- The palm-side cover of a robot's right hand. It hides the thumb's motor and a circuit board, and plates and handles press on it with up to 100 N.
- Datum: the centre of the wrist. X points to the fingertips, Y to the thumb, Z out of the back of the hand.
- The metal palm plate's underside is z = 0, with M3 threads at (41, ±12).
- The back cover meets it at z = 0. It is 70 mm wide at x = 31 and 89 at x = 90.
- The wrist barrel reaches x = 29; the finger links start at x = 91.5.
- Camera at (41, 0): 14 mm square, with an 8 mm lens that ends at z = −12 and looks toward −Z.
- The thumb's bracket spans x = 37.3 to 54.7. The thumb turns about a line along X at y = 27, z = −10, and is 19 mm wide.
- The thumb's motor, 12 mm in diameter, lies on that line from x = 55 to 87. The thumb's tendon crosses under it at x = 61, down to z = −18.
- The circuit board spans x = 49 to 83 and y = −35 to 17; its underside is z = −3.
- The palm plate's knuckle bar crosses the hand from x = 87.3 to 91; its underside is z = −8.5.
- 12,000 a year.

A thin, curved cover that gets knocked is a moulding in PC-ABS. The wall is 2.5 mm. The palm lies at z = −20.3, which leaves about 0.7 mm under the thumb motor.

The shell runs from x = 31 to 90, between the wrist barrel and the fingers. Both end faces have draft so that it leaves the die straight.

Two screw bosses, about 9 mm in diameter, reach from the skin to the palm plate. They carry a load that presses close to them straight into the metal, and let countersunk M3 × 25 screws sit just below the surface.

Ahead of the bosses a plain 1.6 mm palm would be too weak. Only the 27 mm of wall between the window and the fingers would span the 85 mm from side to side. If only half of the 100 N fell to it, that would be 50 × 85/4 = 1,063 N·mm on 27 × 1.6²/6 = 11.5 mm³, or 92 MPa. PC-ABS yields at about 55, and the wall would sag onto the board. So the wall is 2.5 mm, and a rib 1.5 mm thick at x = 88.5 stands on the knuckle bar, with 0.1 mm of play so that the screws still close the bosses. 100 N midway between rib and bosses gives 100 × 47.5/4 = 1,188 N·mm on a strip of 42 × 2.5²/6 = 43.8 mm³, or 27 MPa. With the rib but only 1.6 mm of wall it would be 66 MPa. The strip sags by 100 × 47.5³/(48 × 2,300 × 54.7) = 1.8 mm, and the board is 14.8 mm away. Over the thumb's motor the wall comes to rest on the motor's case, which lies in a metal saddle.

The thumb needs a window. Its inner edge is at y = 17, because the 19 mm wide thumb comes to y = 17.5 when it points away from the palm. It runs from the wrist end to x = 63. The camera looks through a 13 mm hole that widens slightly outward, as draft. That leaves the lens a view of 76°; 11 mm would leave 67°.

If the window started at x = 35, 2.3 mm before the bracket, it would leave a loose strip of wall 3.3 mm wide at the wrist: 21 N on it, 9 mm from its root, would give 189 N·mm on 3.3 × 2.5²/6 = 3.44 mm³, or 55 MPa, which is yield at a fifth of the 100 N. At its other end the window stops 2 mm past the thumb's tendon. If it ran on to x = 72, it would bare the thumb's motor over 17 of its 32 mm, from below and from the side. The 8 mm from x = 55 to 63 still show, because the tendon hangs lower there than the wall's inner face. The motor's designer is asked to blacken them.

The model, in CadQuery:

```python
"""Right palm shell."""

import math
import cadquery as cq

WALL, COVER_BOSS, COVER_DRAFT = 2.5, 9.4, 1.5
HAND_ROWS = [(31, 35, -20.3, 30, 3.2), (48, 41, -20.3, 26, 3.5), (72, 44.5, -20.3, 21, 4.2), (90, 44.5, -20.3, 16, 4.7)]
THUMB_WINDOW = (20, 63, 17)  # it runs out through the wrist end
PALM_RIB = (88.5, 1.5, 8.6)  # along, thickness, and how far from the parting it ends, just short of the knuckle bar
PALM_POSTS = [(41, -12), (41, 12)]
CAMERA = (14, 7, 8, 5)
PALM_CAMERA = (41, 0)


def tan(angle):
    return math.tan(math.radians(angle))


def section(x, half, high, n, mid, slope):
    """The outline across X at x: half wide to each side at height mid, and high above it. n: 2 an ellipse, 6 nearly square. It leans in by the draft."""
    lean = min(slope * high, 0.6 * half)
    turns = [k * math.pi / 200 for k in range(201)]
    rise = [abs(math.sin(t)) ** (2 / n) if 0 < k < 200 else 0 for k, t in enumerate(turns)]
    fine = [cq.Vector(x, (half - lean * r) * math.copysign(abs(math.cos(t)) ** (2 / n), math.cos(t)), mid + high * r) for t, r in zip(turns, rise)]
    run = [0]
    for a, b in zip(fine, fine[1:]):
        run.append(run[-1] + (b - a).Length)
    points = [fine[0]]
    for k in range(1, 12):
        s = run[-1] * k / 12
        i = sum(r <= s for r in run) - 1
        points.append(fine[i] + (fine[i + 1] - fine[i]) * ((s - run[i]) / (run[i + 1] - run[i])))
    points.append(fine[-1])
    ways = [cq.Vector(0, -lean, way * high).normalized() * (run[-1] / 12) for way in (1, -1)]
    arch = cq.Edge.makeSpline(points, ways, parameters=[float(k) for k in range(13)], scale=False)
    return cq.Wire.assembleEdges([arch, cq.Edge.makeLine(fine[-1], fine[0])])


def even(rows, count):
    """Rows at even steps, on curves that pass through the given ones and never overshoot them."""
    steps = [math.hypot(b[0] - a[0], max(abs(v - u) for u, v in zip(a[1:4], b[1:4]))) for a, b in zip(rows, rows[1:])]
    rates = [[(v - u) / h for u, v in zip(a, b)] for a, b, h in zip(rows, rows[1:], steps)]
    slopes = [rates[0], *([2 * p * q / (p + q) if p * q > 0 else 0 for p, q in zip(a, b)] for a, b in zip(rates, rates[1:])), rates[-1]]
    out = []
    for i in range(count):
        s, k = i * sum(steps) / (count - 1), 0
        while k < len(steps) - 1 and s > steps[k]:
            s, k = s - steps[k], k + 1
        t, h = s / steps[k], steps[k]
        out.append([(1 + 2 * t) * (1 - t) ** 2 * a + t * (1 - t) ** 2 * h * p + t * t * (3 - 2 * t) * b + t * t * (t - 1) * h * q
                    for a, b, p, q in zip(rows[k], rows[k + 1], slopes[k], slopes[k + 1])])
    return out


def laid(wall=0, count=7):
    """The sections of the hand, or with a wall those of the room in it, which runs past the open ends."""
    rows = HAND_ROWS
    if wall:
        last = len(HAND_ROWS) - 1

        def thick(k, i):
            a, b = HAND_ROWS[max(k - 1, 0)], HAND_ROWS[min(k + 1, last)]
            return wall * math.hypot(1, (b[i] - a[i]) / (b[0] - a[0]))

        rows = [(x, half - thick(k, 1), z0 + thick(k, 2), z1 - thick(k, 3), n) for k, (x, half, z0, z1, n) in enumerate(HAND_ROWS)]
        rows[0] = (rows[0][0] - 0.2, *rows[0][1:])
        rows[-1] = (rows[-1][0] + 0.2, *rows[-1][1:])
    return even(rows, count)


def height(x, y):
    """How far the skin of the palm stands from its parting at x, y."""
    _, half, z0, _, n = min(laid(count=400), key=lambda r: abs(r[0] - x))
    return -z0 * (1 - abs(y / (half - 1)) ** n) ** (1 / n)


def drafted(x0, x1, y0, y1, z0, z1, draft):
    """A rectangle at z0, drawn to z1 with draft."""
    length, width, less = x1 - x0, y1 - y0, 2 * abs(z1 - z0) * tan(draft)
    return (
        cq.Workplane("XY", origin=((x0 + x1) / 2, (y0 + y1) / 2, z0))
        .rect(length, width)
        .workplane(offset=z1 - z0)
        .rect(length - less, width - less)
        .loft(ruled=True)
    )


def drum(radius, z0, z1, x, y, draft):
    """A cone along Z that narrows from z0 toward z1."""
    length = abs(z1 - z0)
    return cq.Workplane(obj=cq.Solid.makeCone(radius, radius - length * tan(draft), length, cq.Vector(x, y, z0), cq.Vector(0, 0, z1 - z0)))


def shell_body(depth):
    """The palm half's outer shape, or what lies deeper than depth in it. It is drawn above its parting."""
    rows, mid = laid(depth), -1 if depth else 0
    wires = []
    for k, (x, half, z0, _, n) in enumerate(rows):
        a, b = rows[max(k - 1, 0)], rows[min(k + 1, len(rows) - 1)]
        steep = min(math.hypot(1, (b[1] - a[1]) / (b[0] - a[0])), 4)
        wires.append(section(x, half, -z0 - mid, n, mid, tan(COVER_DRAFT) * steep))
    # two faces with draft, just inside the shell's ends; the room in it runs past them
    past = 0.2 if depth else 0
    ends = drafted(HAND_ROWS[0][0] + 0.1 - past, HAND_ROWS[-1][0] - 0.1 + past, -200, 200, -2, 118, 0.7)
    return cq.Workplane(obj=cq.Solid.makeLoft(wires)).intersect(ends)


def screw_well(x, y, head, seat):
    """Clearance hole and countersink of an ISO 10642 M3."""
    profile = [(0, seat - 1), (1.7 + (head - seat) * tan(0.6), seat - 1), (1.7, head - 1.66), (3.4, head + 0.04), (3.4, head + 12), (0, head + 12)]
    return cq.Workplane("XZ").polyline(profile).close().revolve(360, (0, 0, 0), (0, 1, 0)).translate((x, y, 0))


def palm_rib():
    """Across the palm, from the skin to the knuckle bar"""
    x, thick, low = PALM_RIB
    return drafted(x - thick / 2, x + thick / 2, -60, 60, 20, low, 0.5)


half = (
    shell_body(0)
    .cut(shell_body(WALL))
    .cut(drafted(*THUMB_WINDOW, 60, -2, 38, -1))
    .cut(drum(CAMERA[2] / 2 + 2, 5, 40, *PALM_CAMERA, draft=-2))
)

# each screw's x, y, and the height of its head and of the frame under it
screws = []
for x, y in PALM_POSTS:
    head = round(min(height(x + dx, y + dy) for dx, dy in ((3.5, 0), (-3.5, 0), (0, 3.5), (0, -3.5))) - 0.3, 1)
    screws.append((x, y, head, 0))

middle = shell_body(WALL / 2)
for x, y, head, seat in screws:
    half = half.union(drum(COVER_BOSS / 2, head + 8, seat, x, y, draft=1).intersect(middle))
for screw in screws:
    half = half.cut(screw_well(*screw))
half = half.union(palm_rib().intersect(middle))

result = half.mirror("XY")
```
